A gearmotor steers each axle of our robot through a pinion and a rack. This note is for the pinion.

The rack is a hardened round bar, 20 mm across, module 1.5, 20°, with its pitch line 8.5 mm from its axis. It moves 13 mm each way. Pinion and rack axes are 22 mm apart. Datum: the rack's axis, with z up along the pinion.

The motor's shaft comes down from above, 12 mm across with a 4 mm key, and ends at z −4. It gives 7.5 N m rated and 15 peak, in both directions. The pinion turns in a greased bore of 36 mm, free from z −12 to 27, and must not creep along the shaft. It goes in together with the motor. Play at the teeth should be about 0.2 mm, and the rack's gaps already give half of it. Two per robot, 120 a year.

The distance fixes the pitch radius: 22 − 8.5 = 13.5 mm, so 18 teeth of module 1.5. The tip is 30 mm across and clears the bore by 3 all round. Full travel is 55° each way.

The round rack is only 10.5 mm wide at its pitch line. At 555 N the contact stress is about 660 MPa, too much for soft steel. I use C45, hobbed and then induction-hardened. At peak torque the tooth root sees 1,111 / (10.5 × 1.5 × 0.31) = 230 MPa. The teeth are 16 mm wide, so the mesh stays full if the pinion sits a little high or low. They are thinned by 0.1 mm, for the other half of the play.

A hub 23 mm across rises 16 mm above the teeth. It is just under the root diameter, so the hob runs out over it. It gives the key more length, and holds an M4 set screw, a quarter turn from the keyway, against creep.

CAD program (FreeCAD, mm):

```python
"""Pinion, drawn about its own axis, 22 from the rack's; z = 0 is level with the rack's axis."""

import math
import FreeCAD as App
import Part
from FreeCAD import Vector

Y = Vector(0, 1, 0)
Z = Vector(0, 0, 1)
RACK_MODULE = 1.5
PINION_TEETH = 18
PINION_W = 16
PINION_HUB_D = 23
PINION_HUB = 16
PINION_BORE = 12
BACKLASH = 0.1


def polar(r, angle):
    return r * math.cos(math.radians(angle)), r * math.sin(math.radians(angle))


def gear_face(module, teeth, backlash=0):
    """An involute wheel of 20 degrees, a tooth on +x."""
    pitch = module * teeth / 2
    base, root, tip = pitch * math.cos(math.radians(20)), pitch - 1.25 * module, pitch + module

    def involute(r):
        a = math.acos(min(1, base / r))
        return math.degrees(math.tan(a) - a)

    def half(r):
        return 90 / teeth - math.degrees(backlash / 2 / pitch) + involute(pitch) - involute(max(r, base))

    def at(r, side, k):
        x, y = polar(r, 360 * k / teeth + side * half(r))
        return Vector(x, y, 0)

    start = max(base, root)
    middle = (start + tip) / 2
    edges = []
    for k in range(teeth):
        if root < base:
            edges.append(Part.makeLine(at(root, -1, k), at(base, -1, k)))
        edges.append(Part.Arc(at(start, -1, k), at(middle, -1, k), at(tip, -1, k)).toShape())
        edges.append(Part.makeLine(at(tip, -1, k), at(tip, 1, k)))
        edges.append(Part.Arc(at(tip, 1, k), at(middle, 1, k), at(start, 1, k)).toShape())
        if root < base:
            edges.append(Part.makeLine(at(base, 1, k), at(root, 1, k)))
        edges.append(Part.makeLine(at(root, 1, k), at(root, -1, k + 1)))
    return Part.Face(Part.Wire(edges))


PINION_KEY = (4, PINION_BORE / 2 + 1.8)  # DIN 6885
# at, way, d, depth; tapped through
PINION_HOLES = [(Vector(0, PINION_HUB_D / 2, PINION_W / 2 + PINION_HUB / 2), -Y, 4, (PINION_HUB_D - PINION_BORE) / 2 + 1)]

face = gear_face(RACK_MODULE, PINION_TEETH, BACKLASH)
face.translate(Vector(0, 0, -PINION_W / 2))
pinion = face.extrude(Z * PINION_W)
pinion = pinion.fuse(Part.makeCylinder(PINION_HUB_D / 2, PINION_W / 2 + PINION_HUB)).removeSplitter()
pinion = pinion.cut(Part.makeCylinder(PINION_BORE / 2, 60, Vector(0, 0, -20)))
pinion = pinion.cut(Part.makeBox(PINION_KEY[1], PINION_KEY[0], 60, Vector(0, -PINION_KEY[0] / 2, -20)))
for at, way, d, depth in PINION_HOLES:
    pinion = pinion.cut(Part.makeCylinder(d / 2, depth, at, way))

result = pinion.removeSplitter()
Part.show(result)
```
